The lower end of a drone motor's shaft needs a part that lets one end screw clamp the whole stack of bearing rings. The shaft is 15 mm in diameter with an M5 thread in its end, which I take as height 0, with up into the motor. A circlip lies loose in a wide groove with its lower face at +1.4 mm; above it come a shim and the lower bearing's inner ring, 19.2 mm outside. The screw is an M5 × 12 countersunk one with an 11.2 mm head. The rotor's lift, 223 N upward on the shaft, reaches the bearing through this part, which turns at up to 4,236 rpm. A fixed cover surrounds it: its inside lies at -5.3 mm near the axis and rises to -2.5 mm at a radius of 12 mm. Water can get in. Make 1,500 a year.

The clamp only works if the cap meets the circlip before it meets the shaft. I make it a shallow cup: the recess is 2.1 mm deep and the shaft enters by 1.4 mm, which leaves 0.7 mm for the screw to draw.

The recess is 15.3 mm across, so it slides over the shaft and centres itself. The outside is 19 mm, which keeps the pressing rim beneath the inner ring. The floor is 3 mm thick because the countersink takes 2.85 mm of it, and the screw's head then lies flush. Below, the outer edge is tapered by 1.4 mm to follow the fixed cover's slope.

It is round throughout and sits in the wet, so it is turned from 303 stainless bar, drilled and bored, then parted off and countersunk from the other side.

The part in CadQuery (millimetres):

```python
"""Pressure cap. z = 0 is its lower face, 3.7 mm below the shaft's end, and z points up into the motor.

BEARING_Z, SHAFT_Z and CLIP_Z are heights in the whole arm, where the shaft's end lies at 55.6.
"""

import cadquery as cq

CLEAR = {2.5: 2.7, 3: 3.4, 4: 4.5, 5: 5.5}  # clearance holes
BEARING_BORE = 15
BEARING_Z = (59, 77.5)
SHAFT_Z = 55.6
SHIM_T = 1
CLIP_T = 1
CLIP_Z = BEARING_Z[0] - SHIM_T - CLIP_T
PRESSURE_CAP_D, PRESSURE_CAP_FLOOR, PRESSURE_CAP_DRAW, PRESSURE_CAP_SINK = 19, 3, 0.7, 11.2  # its floor stays clear of the shaft's end by the draw; ISO 10642 head
PRESSURE_CAP_H = PRESSURE_CAP_FLOOR + PRESSURE_CAP_DRAW + CLIP_Z - SHAFT_Z


def turned(profile):
    """A solid of revolution about z, from (radius, z) corners."""
    return cq.Workplane("XZ").polyline(profile).close().revolve(360, (0, 0, 0), (0, 1, 0))


def pressure_cap_profile():
    """From the screw's countersink round the outside to the floor of the recess."""
    hole, sink, outer, recess = CLEAR[5] / 2, PRESSURE_CAP_SINK / 2, PRESSURE_CAP_D / 2, BEARING_BORE / 2 + 0.15
    return [(hole, sink - hole), (sink, 0), (sink + 0.6, 0), (outer, 1.4), (outer, PRESSURE_CAP_H), (recess, PRESSURE_CAP_H), (recess, PRESSURE_CAP_FLOOR), (hole, PRESSURE_CAP_FLOOR)]


result = turned(pressure_cap_profile())
```
